- Closes the left end of an air actuator's cylinder and backs up its return springs. Datum: the joint face, on the cylinder's axis.
- Housing: end face about 120 × 134 mm, bore 105 mm, four M8 threads at ±41 mm across and ±48 mm high.
- A 4 mm air gallery ends in that face, 44 mm to the front and 37 mm down. It must open into the spring room, and both must be sealed by one O-ring of 2 mm cord.
- Springs: five, 32 mm across, on a 58.5 mm circle with one at the top. Their outer ends rest 35 mm out and push with 2.6 kN in all.
- Above the rear flank a filter bowl is lowered for cleaning, 30 mm out and 49 mm back. It is 33 mm across down to 58 mm above the axis; its 14 mm drain reaches down to 39 mm.
- Dusty, hosed-down plant room, 0 to 50 °C.
- 3,000 a year.

The springs need 35 mm of depth beyond the cylinder, and each needs a seat. A die casting in A380 gives the hollow dome and its pockets in one shot.

Five pockets, 32.5 mm across and 13 mm deep, keep the springs from wandering. They are open toward the rim, where the dome's own wall closes them.

The dome is round and tapers outward to a height of 40 mm. Its rear flank falls away under the filter, so the bowl can come down.

A groove in the joint face runs round the bore and loops out round the gallery, so one O-ring seals both. It is 1.55 mm deep and squeezes the 2 mm cord by 22%. Inside the loop a 4.5 mm wide slot joins the gallery to the spring room.

The flange is 13 mm thick at the screws. Blind cores from the joint face thin its heavy corners, which would otherwise cool slowly and turn porous. The walls have draft.

The part in CadQuery (millimetres):

```python
"""Left end cap."""

from math import asin, atan2, cos, degrees, hypot, radians, sin, tan
import cadquery as cq

BARREL_R = 57.5
SIDE, SHOULDER, TOP, TOP_W, BOTTOM, BOTTOM_W = 51, 57, 69.5, 45, 64, 96
NAMUR_FACE = 63
NAMUR_TOP = -11
NAMUR_BOTTOM = -55
CAP_SCREWS = [(y, z) for y in (-41, 41) for z in (-48, 48)]
GALLERY = (-44, -37)
CAP_FLANGE, CAP_TAB, DOME_FOOT_R, DOME_R, DOME_EDGE, CAP_H = 13, 9, 54, 47.5, 37.5, 40
CAP_SEAL_R = 54.8
GROOVE_W = 2.5
GROOVE_DEPTH = 1.55
CAP_FLOOR = 35
SPRINGS = 5
SPRING_CIRCLE = 58.5
POCKET_D = 32.5
POCKET_H = 13


def polar(r, angle):
    return r * cos(radians(angle)), r * sin(radians(angle))


def rounded(wire, corners):
    """A flat wire with its corners (u, v, radius) filleted."""
    for u, v, r in corners:
        corner = min(wire.Vertices(), key=lambda p: hypot(p.X - u, p.Y - v))
        wire = wire.fillet2D(r, [corner])
    return wire


def figure(points):
    """A face through corners (u, v) or (u, v, radius)."""
    outline = cq.Wire.makePolygon([cq.Vector(p[0], p[1], 0) for p in points], close=True)
    return cq.Sketch().face(rounded(outline, [p for p in points if len(p) == 3]))


def rod(d, x0, x1, at=((0, 0),), draft=0):
    """Round bosses from x0 to x1, narrowing by the draft."""
    h = abs(x1 - x0)
    cone = cq.Solid.makeCone(
        d / 2, d / 2 - h * tan(radians(draft)), h, cq.Vector(0, 0, 0), cq.Vector(0, 0, 1 if x1 > x0 else -1)
    )
    return (
        cq.Workplane("YZ", origin=(x0, 0, 0))
        .pushPoints(list(at))
        .eachpoint(lambda loc: cone.moved(loc), True)
    )


def barrel_section():
    return (
        cq.Sketch()
        .rect(2 * SIDE, 2 * SHOULDER)
        .vertices()
        .fillet(2.5)
        .reset()
        .circle(BARREL_R)
        .clean()
    )


def barrel_ribs():
    """The top rail, the foot and the solenoid pad."""
    rail, foot = TOP_W / 2, BOTTOM_W / 2
    return [figure([(-rail - 2, 52), (rail + 2, 52), (rail + 2, SHOULDER + 4, 1.5), (rail, SHOULDER + 5.5, 1.5), (rail, TOP, 2.5), (-rail, TOP, 2.5), (-rail, SHOULDER + 5.5, 1.5), (-rail - 2, SHOULDER + 4, 1.5)]),
            figure([(-foot, -BOTTOM, 1), (foot, -BOTTOM, 1), (foot, -50), (-foot, -50)]),
            figure([(-NAMUR_FACE, NAMUR_BOTTOM, 1.5), (-45, NAMUR_BOTTOM), (-45, NAMUR_TOP + 2), (3.5 - NAMUR_FACE, NAMUR_TOP + 2, 1), (2.5 - NAMUR_FACE, NAMUR_TOP, 1), (-NAMUR_FACE, NAMUR_TOP, 1)])]


def spur(width):
    """A slot from inside the bore out round the gallery."""
    y, z = GALLERY
    return (
        cq.Workplane("YZ")
        .center(0.85 * y, 0.85 * z)
        .slot2D(0.3 * hypot(y, z) + width, width, degrees(atan2(z, y)))
    )


def cap_seal_line():
    """The end cap's O-ring goes round the bore and the gallery."""
    line = (
        cq.Sketch()
        .circle(CAP_SEAL_R)
        .push([GALLERY])
        .circle(4.5)
        .reset()
        .clean()
        .vertices(cq.selectors.BoxSelector((-60, -60, -1), (-30, -25, 1)))
        .fillet(4)
        .reset()
    )
    return next(iter(line)).outerWire().moved(cq.Plane.named("YZ").location)


SPRING_SPOTS = [polar(SPRING_CIRCLE / 2, 90 + 360 * k / SPRINGS) for k in range(SPRINGS)]


def spring_cups(floor, top):
    """Pockets for the springs, open toward the rim."""
    cups = rod(75, floor, top, draft=1.5)
    for d, places in ((POCKET_D, SPRING_SPOTS), (22, [(0, 0)]), (8.5, [(-1.3 * y, -1.3 * z) for y, z in SPRING_SPOTS])):
        cups = cups.cut(rod(d, floor, top, places, draft=-1.5))
    return cups


CAP_CORES = [(-46.3, 37.5), (46.3, 37.5), (46.3, -37.5), (-29.5, 52.2), (29.5, 52.2), (-29.5, -52.2), (29.5, -52.2)]
TAB_CORES = [[(-24.5, 52), (-10, 57), (10, 57), (24.5, 52), (19.5, 60), (19.5, 66.5), (-19.5, 66.5), (-19.5, 60)],
             [(-44, -61.5), (44, -61.5), (44, -57), (28, -57), (23, -52.5), (10, -57), (-10, -57), (-23, -52.5), (-28, -57), (-44, -57)],
             [(-60.5, -52), (-49, -52), (-49, -44), (-55.3, -42), (-55.3, -30), (-50, -28), (-56, -13), (-60.5, -13)]]


def dome_section():
    """Half section (x, r) of the dome, its crown square to the axis."""
    rise = CAP_H - DOME_EDGE
    crown_r = (rise**2 + DOME_R**2) / (2 * rise)
    half = asin(DOME_R / crown_r) / 2
    outline = (
        cq.Workplane("XY")
        .moveTo(CAP_H, 0)
        .lineTo(CAP_TAB, 0)
        .lineTo(CAP_TAB, DOME_FOOT_R + 1.9)
        .lineTo(CAP_FLANGE, DOME_FOOT_R + 1.9)
        .lineTo(CAP_FLANGE, DOME_FOOT_R)
        .lineTo(DOME_EDGE, DOME_R)
        .threePointArc((CAP_H - crown_r * (1 - cos(half)), crown_r * sin(half)), (CAP_H, 0))
        .wire()
        .val()
    )
    return cq.Sketch().face(rounded(outline, [(DOME_EDGE, DOME_R, 2.5), (CAP_FLANGE, DOME_FOOT_R, 2)]))


def make_end_cap():
    """The right one."""
    cap = (
        cq.Workplane("YZ")
        .placeSketch(barrel_section())
        .extrude(CAP_FLANGE, taper=1.5)
        .faces(">X")
        .edges()
        .fillet(1)
    )
    for rib in barrel_ribs():
        cap = cap.union(cq.Workplane("YZ").placeSketch(rib).extrude(CAP_TAB, taper=1.5))
    cap = cap.union(cq.Workplane("XY").placeSketch(dome_section()).revolve(360, (0, 0, 0), (1, 0, 0)))

    bore = figure([(0, 0), (0, 52.3), (CAP_FLANGE - 3, 51.3, 5), (CAP_FLOOR, 45.7, 1.2), (CAP_FLOOR, 0)])
    cap = cap.cut(cq.Workplane("XY").placeSketch(bore).revolve(360, (0, 0, 0), (1, 0, 0)))
    cap = cap.union(spring_cups(CAP_FLOOR, CAP_FLOOR - POCKET_H))

    cap = cap.cut(spur(4.5).extrude(7, taper=3))
    cap = cap.cut(rod(9.6, CAP_FLANGE, 0, CAP_SCREWS, draft=1.5))
    cap = cap.cut(rod(4.6, CAP_FLANGE - 3.5, 0, CAP_CORES, draft=-2))
    for core in TAB_CORES:
        cap = cap.cut(
            cq.Workplane("YZ", origin=(CAP_TAB - 3.5, 0, 0))
            .placeSketch(figure([(*corner, 1) for corner in core]))
            .extrude(-(CAP_TAB - 3.5), taper=-3)
        )

    seal = cap_seal_line()
    groove = seal.offset2D(GROOVE_W / 2) + seal.offset2D(-GROOVE_W / 2)
    return cap.cut(cq.Workplane("YZ").add(groove).toPending().extrude(GROOVE_DEPTH))


result = make_end_cap().mirror("YZ")
```
